Hinged lid over the front filter cartridge of a pool robot; 20,000 a year.

Datum: centre line (x), mid-length (y, front negative), underside of the tracks (z).
- Its outer face continues the robot's given domed skin. The deck lies 3.7 mm below that skin.
- The cartridge opening is 282 x 64 mm, centred at y = -80. Air or water must not leak in round it. Suction reaches 10 kPa when the filter clogs.
- The cartridge's tab ends at z = 195 and must be held down.
- A 5 mm rod at y = -149, z = 128 is the hinge, in a recess 199 mm wide. The lid opens 80°.
- It snaps shut into two deck slots with outer edges at x = ±155, underside at z = 195, y = -69 to -37. One finger opens it, from a scoop in the deck under either side edge: from x = ±158 outward, y = -62 to -34, floor at z = 198.
- A round outlet grille, 76 mm across, stands at x = y = 0.
- Sun and chlorinated water.

Suction is the main load: 0.01 MPa x 282 x 64 = 180 N, pressing the lid down. A 2.5 mm ASA shell, taken as a flat strip across the 64 mm opening, sees about 5 MPa, so it needs no stiffening grid.

A rib 1.6 mm thick runs round the opening and ends 0.08 mm above the deck. Suction closes that gap, so no rubber seal is needed. A few short ribs end 0.3 mm above the cartridge's tab and keep it down.

Two knuckles with 5.3 mm bores turn on the rod. Two tongues carry barbs that reach 1.4 mm under the slots' edges. They lead in at 33° and release at 45°, at an estimated 25 N.

The lid is notched round the grille. The cavity forms only the visible face; one slide forms the barbs and two the hinge bores.

CAD program (build123d, mm):

```python
"""Front lid."""

import functools
import math
from bisect import bisect
from itertools import accumulate
from build123d import *

DRAFT = 0.6  # degrees, on moulded walls; the low rib round the well and the hinge bores have none
WALL = 2.5
SEAM = 0.3  # each side of a joint between covers
BODY = [
    (4, 193, 176, 176, 26), (14, 193, 196, 196, 24), (27, 193, 206, 206, 22), (42, 193, 210, 210, 20),
    (56, 193, 208, 208, 17), (69, 192, 202, 203, 11), (81, 192, 194, 197, 6), (92, 192, 181, 188, 4.8),
    (105, 191, 170, 180, 4), (120, 191, 163, 174, 3.6), (138, 191, 160, 169, 3.3), (158, 190, 156, 165, 3.3),
    (178, 188, 148, 162, 3.3), (194, 185, 135, 155, 3.2), (206, 180, 122, 144, 3.1), (217, 168, 106, 128, 3),
    (227, 145, 86, 106, 2.9), (236, 108, 60, 80, 2.7), (242, 74, 36, 56, 2.4), (246, 42, 14, 36, 2.1), (247, 20, 2, 24, 2)]
WIDEST_Y = 12
FENDER_X = 204
CREASE = [(-215, 44), (-170, 63), (-120, 85), (-50, 107), (15, 121), (55, 124), (100, 112), (140, 88), (180, 60), (215, 44)]  # y, z
ARCH = [(-160, 12), (-105, 24), (-35, 41), (20, 51), (55, 50), (105, 35), (145, 19), (172, 12)]  # the side cover's lower edge
LID_PLAN = {True: [(176, -175), (176, -64, 90), (169, -28, 22), (100, -18, 300)], False: [(100, 41.5, 300), (164, 45, 14), (168, 92, 60), (168, 180)]}  # right halves, front and rear
LID_FACE = {True: [(105, 120), (106, 163, 18), (135, 175, 80), (173, 192, 34), (180, 270)], False: [(105, 160), (106, 187, 10), (140, 193, 80), (166, 204, 24), (175, 270)]}  # x, z
LID_GAP, LID_RIB = 3.7, (1.6, 3.2)  # the deck lies so far under the lids' outer face; a rib closes that gap, between these distances from a well
FRONT_HINGE, REAR_HINGE = (-149, 128), (150, 170)  # y, z
ROD_D = 5
KNUCKLE_X = 96.3
LID_EDGE = 10.2
GRILLE_D = 76
CATCH_X, CATCH_Y, CATCH_Z, CATCH_HALF = 153, {True: -44, False: 66}, 195, 5  # the lids' snap tongues, front and rear
CATCH_EDGE = CATCH_X + 2
CATCH_DEPTH = 1.4
EYE_R = 6.2
FILTER_Y = 80
FILTER_TOP = 180
FILTER_TAB = 15
WELL_HALF = 32
SIDE, FRONT = Plane.YZ, Plane.XZ  # sketch planes facing +x and -y


def polar(r, degrees, about=(0, 0)):
    return about[0] + r * math.cos(math.radians(degrees)), about[1] + r * math.sin(math.radians(degrees))


def rect(u0, u1, v0, v1, r=0):
    return [(u0, v0, r), (u1, v0, r), (u1, v1, r), (u0, v1, r)]


def both_sides(corners):
    """The corners of a right half, followed by their mirror image."""
    return list(corners) + [(-c[0], *c[1:]) for c in reversed(corners) if c[0]]


def outline(corners, inset=0):
    """A closed wire through corners (u, v) or (u, v, radius), moved inward by inset."""
    if callable(corners):
        return corners(inset)
    points = [Vector(*c[:2]) for c in corners]
    hand = math.copysign(1, sum(a.cross(b).Z for a, b in zip(points, points[1:] + points[:1])))
    bends = []
    for k, corner in enumerate(corners):
        come, go = (points[k] - points[k - 1]).normalized(), (points[(k + 1) % len(points)] - points[k]).normalized()
        turn = math.atan2(come.cross(go).Z, come.dot(go))
        at = points[k] + Vector(0, 0, hand).cross(come + go) * (inset / (1 + come.dot(go)))
        r = max(corner[2] - inset * hand * math.copysign(1, turn), 0.2) if corner[2:] and corner[2] else 0
        leg = r * math.tan(abs(turn) / 2)
        bends.append((at - come * leg, at + (go - come).normalized() * r * (1 / math.cos(turn / 2) - 1) if r else None, at + go * leg))
    edges = []
    for (start, middle, end), following in zip(bends, bends[1:] + bends[:1]):
        if middle is not None:
            edges.append(Edge.make_three_point_arc(start, middle, end))
        edges.append(Edge.make_line(end, following[0]))
    return Wire(edges)


def prism(corners, h0, h1, on=Plane.XY, draft=DRAFT, inset=0):
    """The outline carried from height h0 to h1 over a plane, narrowing by the draft as it goes."""
    ends = ((h0, inset), (h1, inset + abs(h1 - h0) * math.tan(math.radians(draft))))
    return Solid.make_loft([outline(corners, i).moved(on.offset(h).location) for h, i in ends], ruled=True)


def peg(d, h0, h1, at=(0, 0), on=Plane.XY, draft=DRAFT):
    """A round of diameter d at height h0, narrowing by the draft toward h1."""
    foot, length = Plane(on.from_local_coords((*at, h0)), x_dir=on.x_dir, z_dir=on.z_dir * math.copysign(1, h1 - h0)), abs(h1 - h0)
    return Solid.make_cone(d / 2, d / 2 - length * math.tan(math.radians(draft)), length, foot) if draft else Solid.make_cylinder(d / 2, length, foot)


def holes(d, h0, h1, places=((0, 0),), on=Plane.XY, draft=0):
    add([peg(d, h0, h1, at, on, draft) for at in places], mode=Mode.SUBTRACT)


def cut(*tools):
    add(list(tools), mode=Mode.SUBTRACT)


def keep(tool):
    add(tool, mode=Mode.INTERSECT)


def pair(shape):
    """A feature on the right and its mirror image on the left."""
    return [shape, shape.mirror(SIDE)]


def faired(rows, t):
    """The row at place t of a table, on the cubic B-spline that its rows guide."""
    rows = [[2 * a - b for a, b in zip(rows[0], rows[1])], *rows, [2 * a - b for a, b in zip(rows[-1], rows[-2])]]
    k = min(int(t), len(rows) - 4)
    u = t - k
    weights = ((1 - u) ** 3, 3 * u ** 3 - 6 * u * u + 4, -3 * u ** 3 + 3 * u * u + 3 * u + 1, u ** 3)
    return [sum(w * v for w, v in zip(weights, column)) / 6 for column in zip(*rows[k:k + 4])]


def height_on(curve, y):
    """z of a faired curve (y, z) at y."""
    low, high = 0, len(curve) - 1
    for _ in range(16):
        middle = (low + high) / 2
        low, high = (middle, high) if faired(curve, middle)[0] < y else (low, middle)
    return faired(curve, low)[1]


def ease(u):
    u = min(max(u, 0), 1)
    return u * u * (3 - 2 * u)


@functools.cache
def level(t, count, fender):
    """Points round the right half of the section at place t of BODY, from the front to the rear, closer together in the corners."""
    z, half, front, rear, full = faired(BODY, t)
    fine = []
    for k in range(361):
        c, s = polar(1, k / 2 - 90)
        r = (abs(c) ** full + abs(s) ** full) ** (-1 / full)
        fine.append(Vector(half * r * c, WIDEST_Y + r * s * (rear - WIDEST_Y if s > 0 else front + WIDEST_Y), z))
    steps = [b - a for a, b in zip(fine, fine[1:])]
    run = [0, *accumulate(b.length + fender * 25 * a.normalized().cross(b.normalized()).length for a, b in zip(steps[:1] + steps, steps))]
    points = []
    for k in range(count + 1):
        s = run[-1] * k / count
        i = min(bisect(run, s), 360) - 1
        p = fine[i] + steps[i] * ((s - run[i]) / (run[i + 1] - run[i]))
        swell = 0
        if fender:  # it swells out under the crease, and curls in again at the arch
            swell = (FENDER_X - half - 0.07 * max(z - 40, 0)) * ease((height_on(CREASE, p.Y) + 20 - z) / 24) * (0.25 + 0.75 * ease((z - height_on(ARCH, p.Y) + 5) / 20))
        points.append(Vector(p.X + swell * (p.X / half) ** 4, p.Y, z))
    return points


def skin(places, count, fender, depth):
    """The solid inside the skin at a depth, lofted through the sections at those places of BODY."""
    grid = [level(t, count, fender) for t in places]
    wires = []
    for i, row in enumerate(grid):
        ring = []
        for j, p in enumerate(row):
            along = row[j + 1] - row[j - 1] if 0 < j < count else Vector(-1 if j else 1, 0, 0)
            up = grid[min(i + 1, len(grid) - 1)][j] - grid[max(i - 1, 0)][j]
            ring.append(p - along.cross(up).normalized() * depth)
        if i in (0, len(grid) - 1):
            ring = [Vector(p.X, p.Y, sum(q.Z for q in ring) / len(ring)) for p in ring]
        if fender:
            wires.append(Wire([Edge.make_spline(ring, parameters=list(range(count + 1))), Edge.make_line(ring[-1], ring[0])]))
        else:
            ring += [Vector(-p.X, p.Y, p.Z) for p in ring[-2:0:-1]]
            wires.append(Wire([Edge.make_spline(ring, periodic=True, parameters=list(range(2 * count + 1)))]))
    return Solid.make_loft(wires)


@functools.cache
def dome(depth=0):
    """Deck and lids."""
    return skin(range(9, len(BODY)), 18, False, depth)


def lid_prism(front, grow=0):
    """All that lies within a lid's outline, seen from above and from its end; it widens upward."""
    return prism(both_sides(LID_PLAN[front]), 260, 110, inset=-grow - 0.6) & prism(both_sides(LID_FACE[front]), -200, 200, FRONT, 0, -grow)


def hinge_of(front):
    """The way to that end of the robot along y, and the lid's hinge there."""
    return (-1, *FRONT_HINGE) if front else (1, *REAR_HINGE)


def well(way):
    """The plan of the opening for a cartridge."""
    return rect(-141, 141, way * FILTER_Y - WELL_HALF, way * FILTER_Y + WELL_HALF, 8)


def lid_outline(front):
    """The room that a lid is cut from."""
    return lid_prism(front, -2 * SEAM) - peg(GRILLE_D + 3, 260, 200, draft=-DRAFT) - prism(rect(-220, 220, -200, 200), 100, hinge_of(front)[2] + LID_EDGE, draft=0)


front = True

way, y, z = hinge_of(front)
root, tip = (CATCH_Y[front] + s * way * CATCH_HALF for s in (1, -1))
knuckle = prism(rect(KNUCKLE_X, KNUCKLE_X + 2.6, y - EYE_R + 0.4, y + EYE_R - 0.4), z - EYE_R, 240, draft=-DRAFT) & prism(rect(y - EYE_R - 0.8, y + EYE_R + 0.8, z - EYE_R, 250, EYE_R), 80, 110, SIDE, 0)
tongue = prism([(CATCH_X - 0.8, root), (CATCH_X + 0.85, root), (CATCH_X + 0.7, tip), (CATCH_X - 0.8, tip)], CATCH_Z - 6.5, 240, draft=-DRAFT)
barb = [(CATCH_X, CATCH_Z - 6.3), (CATCH_X + 0.6, CATCH_Z - 6.3), (CATCH_EDGE + CATCH_DEPTH, CATCH_Z - 2), (CATCH_EDGE + CATCH_DEPTH, CATCH_Z - 1.5),
        (CATCH_X + 0.6, CATCH_Z + 1.3), (CATCH_X, CATCH_Z + 1.3)]  # it leads in at 33 degrees, and lets go at 45 when a finger lifts the lid with about 25 N
tab, middle = FILTER_TOP + FILTER_TAB + 0.3, way * FILTER_Y
ribs = prism(rect(-12, 12, middle - 0.55, middle + 0.55), tab, 250, draft=-DRAFT) + [prism(rect(x - 0.55, x + 0.55, middle - 6, middle + 6), tab, 250, draft=-DRAFT) for x in (-9, 0, 9)]
seal = (prism(well(way), 170, 250, draft=0, inset=-LID_RIB[1]) - prism(well(way), 170, 250, draft=0, inset=-LID_RIB[0])) & dome(WALL / 2)
inside = dome(WALL / 2) + prism(rect(-110, 110, -200, 200), 100, z + LID_EDGE + 0.4, draft=0)
with BuildPart() as shell:
    add(dome())
    keep(lid_outline(front))
    cut(dome(WALL))
    add([knuckle & inside for knuckle in pair(knuckle)] + [hanging & dome(WALL / 2) for hanging in (*pair(tongue), ribs)])
    add(seal - dome(LID_GAP - 0.08))
    add(pair(prism(barb, -root + way, -tip - way, FRONT)))
    holes(ROD_D + 0.3, -101, 101, [(y, z)], SIDE)

result = shell.part
```
